- Holds a pipe robot's upper wheel servo, slides out under a spring, turns an idler.
- Datum: guide's middle, x negative toward the wheel; drawn 6 out of the inner stop, 24 travel.
- Guide sleeve: 66.6 wide, 4.5 high, its floor at z −1.3, x −71 to −10.6. Beyond it a tunnel, y 8 to 17, leads to the idler. At the inner stop the servo's inner ear, under the arm, and its nuts, on top, enter the guide's mouth, which is cut back for them: the floor 21 wide to x −67 and from there in a gable to x −56.5, which keeps it clear of the ear's end, and the roof over each nut to x −66.5.
- Idler: module 2, 11 stub teeth shifted 0.6 outward, axis x 39.5, y −1.7; meshes on the +y side.
- Spring: Ø7 outside, Ø5 inside, along y −1, z 0, seated at x 9, 79 long here; 53 N at most. Its bore ends at x −71.
- Stop screw: Ø3 at x −48, y −9.5.
- Servo: body 40 × 20 centred at x −100.5, holes 48.5 × 10, M3 nuts. Axle at x −110.5.
- Opposite arm's leg: y −26 to −19, reaching x −14; moves oppositely. That arm's rack, y 17 to 26, slides behind the tail and backs it against the idler's sideways push.
- The Ø74 tyre must touch the wall first.
- Loads: tyre 20 N, idler 87 N.
- Damp, cool air; 10 yearly.

The sleeve is only 4.5 mm high, so the arm is a flat plate 4 mm thick and 66 wide. I print it flat and solid in PLA, so that the layers run along its slender tail.

The tail is 8.4 mm wide and reaches x 62.5. Stub teeth 3.6 mm deep leave 4.8 mm of solid back behind them; full-depth teeth would leave less.

The spring presses in a notch that ends at x −70. That leaves 10 mm of plate before the servo's window, so the window has a grommet notch only at its outer end. A spigot 22 mm long holds the part of the spring that leaves its bore, which could otherwise buckle.

The arm ends square at x −137, 26.5 mm past the axle, so the tyre, 37 mm in radius, meets the wall and any step first. Windows beside the servo save weight and leave 6 mm strips along the edges. The stop slot is 27 mm long: 24 of travel and the screw's 3.

The model, in CadQuery:

```python
"""Upper truss arm. The robot has a level and an upright pair of arms: k = 0 picks the level pair's values, k = 1 the upright pair's, to which this arm belongs."""

from math import pi, radians, tan
import cadquery as cq

PLAY = 0.3  # each side of a printed slide or window
LEAD_IN = 0.5
CLEAR = {2: 2.4, 2.5: 2.9, 3: 3.4, 4: 4.4}  # clearance holes
NUT_AF = {3: 5.7, 4: 7.2}
ARM_POCKET = 1
SERVO_L, SERVO_W, SERVO_SHAFT = 40, 20, 10
EAR_PITCH = 48.5
EAR_ROW = 10
GROMMET_D = 4
GROMMET_L = 5
FLOOR = -1.3
FILM = 0.1
ARM_UNDER, ARM_TIP, ARM_KNEE = FLOOR + FILM, 151, 109
SERVO_AT = 120.5
STROKE, DRAWN_OUT = 24, (20, 6)  # the level and the upright arms stand so far out of their inner stops; both pairs then span the same bores
ARM_HOME = 11
LEG_HOME = 20
TAIL_HOME = 68.5
TRUSS_W, TRUSS_T, TRUSS_TIP_W = 66, 4, 30
TRUSS_EYE = (-72.5, 24)
UPPER_SERVO_AT, UPPER_TIP = SERVO_AT - 2 * SERVO_SHAFT, 137
STRIP_W = 6
LADDER_W = 52
RAIL_W = 7
RACK_W = 9
STOP_D = 3
TRUSS_STOP = (-48, -9.5)
PRESSURE = 20
BACKLASH = 0.2
ROOT_R = 0.3
FULL, STUB = (1, 1.25), (0.8, 1)  # addendum and dedendum of full and of stub teeth, in modules
IDLER_MODULE = 2
IDLER_TEETH = 11
IDLER_AT = (39.5, -1.7)
IDLER_SHIFT = 0.6  # its profile is shifted outward, against undercut
IDLER_ADDENDUM = STUB[0] * IDLER_MODULE
GAP_HOME = IDLER_AT[0] - pi * IDLER_MODULE / 4  # with the arms in, both its racks have a gap here; so each ends in a whole tooth
IDLER_R = IDLER_MODULE * IDLER_TEETH / 2
TAIL_FRONT, TAIL_BACK = IDLER_AT[1] + IDLER_R + IDLER_SHIFT - IDLER_ADDENDUM, LADDER_W / 2 - RACK_W - PLAY
SPRING_BORE = 7.4
SPRING_Y = -1
NOTCH_HOME, SPIGOT_L = (48, 64), (6, 22)  # the spring's notch in the truss arm, and the spigot, which guides all of the spring that leaves the bore


def level(x=0, y=0):
    return cq.Workplane("XY", origin=(x, y, ARM_UNDER))


def mirrored(half):
    return half + [(x, -y) for x, y in reversed(half)]


def rack_gaps(module, mesh, first, last, pitch_line, way, form=FULL):
    """The tooth gaps of a rack between first and last, one of them at mesh; its teeth point along way (1 or -1)."""
    pitch, lean = pi * module, tan(radians(PRESSURE))
    half, root, top = (pitch + BACKLASH) / 4, -form[1] * module, 1.2 * module
    gap = (
        level()
        .polyline([(s * (half + h * lean), way * h) for s, h in ((-1, root), (1, root), (1, top), (-1, top))])
        .close()
        .extrude(TRUSS_T)
        .edges("|Z")
        .edges("<Y" if way > 0 else ">Y")
        .fillet(ROOT_R * module)
        .val()
    )
    places = [(mesh + k * pitch, pitch_line) for k in range(-20, 21) if first <= mesh + k * pitch <= last]
    return cq.Workplane("XY").pushPoints(places).eachpoint(lambda place: gap.moved(place))


def servo_seat(middle, ends=(-1, 1)):
    """An arm's window for a wheel servo, with its four holes and a notch at these ends for the grommet to pass."""
    return (
        level(middle)
        .rect(SERVO_L + 2 * PLAY, SERVO_W + 2 * PLAY)
        .extrude(TRUSS_T)
        .pushPoints([(s * SERVO_L / 2, 0) for s in ends])
        .slot2D(2 * GROMMET_L + 4, GROMMET_D + PLAY)
        .extrude(TRUSS_T)
        .rarray(EAR_PITCH, EAR_ROW, 2, 2)
        .circle(CLEAR[3] / 2)
        .extrude(TRUSS_T)
    )


def arm_pockets(k, middle, thick):
    """The servo's nuts lie under a level arm (k = 0), and on top of an upright one (k = 1)."""
    start = ARM_UNDER + k * (thick - ARM_POCKET)
    return (
        cq.Workplane("XY", origin=(middle, 0, start))
        .rarray(EAR_PITCH, EAR_ROW, 2, 2)
        .polygon(6, NUT_AF[3], circumscribed=True)
        .extrude(ARM_POCKET)
    )


k = 1

side, out, rail = TRUSS_W / 2, DRAWN_OUT[k], LADDER_W / 2
end, tail, notch = -ARM_HOME - out, TAIL_HOME - out, -NOTCH_HOME[k] - out
servo, tip = (-UPPER_SERVO_AT, -UPPER_TIP) if k else (-SERVO_AT, -ARM_TIP)

arm = (
    level()
    .polyline(mirrored([(end, side - 1), (end - 1, side), (-ARM_KNEE, side), (tip, TRUSS_TIP_W / 2)]))
    .close()
    .extrude(TRUSS_T)
)

# the toothed tail that reaches the idler, and notches for the spring and the rack arm's leg
arm = arm.union(
    level()
    .polyline([(end - 3, TAIL_FRONT), (end - 3, TAIL_BACK), (tail - 1, TAIL_BACK), (tail, TAIL_BACK - 1), (tail, TAIL_FRONT)])
    .close()
    .extrude(TRUSS_T)
)
arm = arm.cut(rack_gaps(IDLER_MODULE, GAP_HOME - out, IDLER_AT[0] - out - 10, tail + 1, TAIL_FRONT + IDLER_ADDENDUM, -1, STUB))
arm = arm.cut(level(notch, SPRING_Y).box(end - notch, SPRING_BORE + 0.2, TRUSS_T, centered=(False, True, False)))
leg_notch = LEG_HOME - ARM_HOME + LEAD_IN
arm = arm.cut(
    level(end - leg_notch, RAIL_W / 2 - rail).box(leg_notch, RAIL_W + 4 * PLAY, TRUSS_T, centered=(False, True, False))
)

# the upper seat has no inner notch, since the spring bears just behind it
arm = arm.cut(servo_seat(servo, [-1]) if k else servo_seat(servo))
arm = arm.cut(
    level().pushPoints([TRUSS_EYE, (TRUSS_EYE[0], -TRUSS_EYE[1])]).circle(CLEAR[3] / 2).extrude(TRUSS_T)
)
arm = arm.cut(
    level(TRUSS_STOP[0] + STROKE / 2 - out, TRUSS_STOP[1]).rect(STROKE + STOP_D, STOP_D + 2 * PLAY).extrude(TRUSS_T)
)

# the spigot in the spring's end
arm = arm.union(
    level(notch, SPRING_Y)
    .polyline(mirrored([(0, 1.4), (SPIGOT_L[k] - 1, 1.4), (SPIGOT_L[k], 0.7)]))
    .close()
    .extrude(2.7)
)

beside_servo = [(-123, 16.5), (-77, 16.5)] if k else [(-131, 16.5), (-96, 16.5), (-87, 8), (-77, 8)]
windows = (
    level()
    .polyline([(-77, side - STRIP_W), (-107, side - STRIP_W), *beside_servo])
    .close()
    .extrude(TRUSS_T)
    .edges("|Z")
    .edges(">X")
    .fillet(5 if k else 6)
    .edges("|Z")
    .edges("<X")
    .fillet(1)
)
arm = arm.cut(windows).cut(windows.mirror("XZ"))
arm = arm.cut(arm_pockets(k, servo, TRUSS_T))

result = arm
```
